Eight short posts carry an oven's piano hinge, one for each screw, at 50.8 mm pitch; that makes 4,800 a year. Each is welded to the side of a steel pillar and reaches forward through a slot in the front frame.

Measure back from the plane on which the hinge leaf lies. The frame's front face is 10 mm behind it, the pillar's front 11.5 mm and the pillar's back 31.5 mm. Each slot in the frame is 10.4 mm wide and 16.4 mm high. The screw is an M5 that enters 9.5 mm, on a line 6 mm from the pillar's side. A rubber seal on the frame begins 10.2 mm from that side.

With the door open and leaned on, 73 N m pulls hardest on the end post: 73,000 × 177.8 / 108,400 = 120 N. If someone pushes the door against its buffers, 1.4 kN is shared by the eight, about 175 N each. All eight threads must line up with the hinge.

Only 10.2 mm lie between pillar and seal, so the post is 10 mm wide. Bright flat bar of 16 × 10 mm in S235 has that size already; it is sawn to 31.5 mm and needs no milling. S235 welds readily to the pillar.

The length runs from the hinge's plane to the pillar's back, so the weld can use all the flat of the pillar's side, 14 mm between its rounded corners. The 16 mm height gives the hinge leaf and its washer a broad seat.

The M5 thread is 12 mm deep in a 16 mm hole, more than the 9.5 mm that the screw enters. It lies 1 mm off the bar's middle, where the hinge needs it, and leaves 1.5 mm of steel on the thin side. The hinge's pin pulls 8.5 mm to one side of the screw, and the leaf heels on the post's edge 4 mm to the other, so 175 N at the pin puts 175 × 12.5 / 4 = 547 N on the screw. That is 547 / 14.2 = 39 MPa, still little for an M5 screw.

The hole is drilled and tapped after welding, because weld heat would pull eight finished threads out of line. The posts are powder coated with the frame, with plugs in their threads.

The model, in OpenSCAD:

```openscad
// Hinge post. The hinge leaf lies on z = 0 and -z runs back into the oven;
// the screw's axis is x = y = 0, and the pillar is on the +x side.

$fn = 96;

WIDTH = 635;
DEPTH = 584;
HEIGHT = 520;
CORE_M5 = 4.2;
FRAME_T = 1.5;
CHAMBER_X = (HEIGHT - WIDTH) / 2;
FLANGE_Y = 594;
RIB_TAP_DEEP = 12;
RIB_DRILL_DEEP = 16;
DOOR = 436;
HINGE_PIN = 3;
HINGE_X = CHAMBER_X - DOOR / 2 + HINGE_PIN / 2;
INNER_SCREW = 8.5;
PILLAR_W = 40;
PILLAR_DEEP = 20;
PILLAR_INSET = 6;
PILLAR_X = (PILLAR_W - WIDTH) / 2 + PILLAR_INSET;
PILLAR_Y = DEPTH - FRAME_T - PILLAR_DEEP;
HINGE_POST_T = 10;
HINGE_POST_W = 16;
HINGE_POST_L = FLANGE_Y - PILLAR_Y;
HINGE_POST_X = PILLAR_X + (PILLAR_W + HINGE_POST_T) / 2;
HINGE_POST_SHIFT = HINGE_X + INNER_SCREW - HINGE_POST_X;
eps = 0.01;

// Hole from the top face at z = 0 down to the given depth
module hole(d, depth) {
    translate([0, 0, -depth])
        cylinder(d = d, h = depth + eps);
}

difference() {
    translate([HINGE_POST_SHIFT - HINGE_POST_T / 2, -HINGE_POST_W / 2, -HINGE_POST_L])
        cube([HINGE_POST_T, HINGE_POST_W, HINGE_POST_L]);
    hole(5, RIB_TAP_DEEP);  // tapped M5
    hole(CORE_M5, RIB_DRILL_DEEP);
}
```
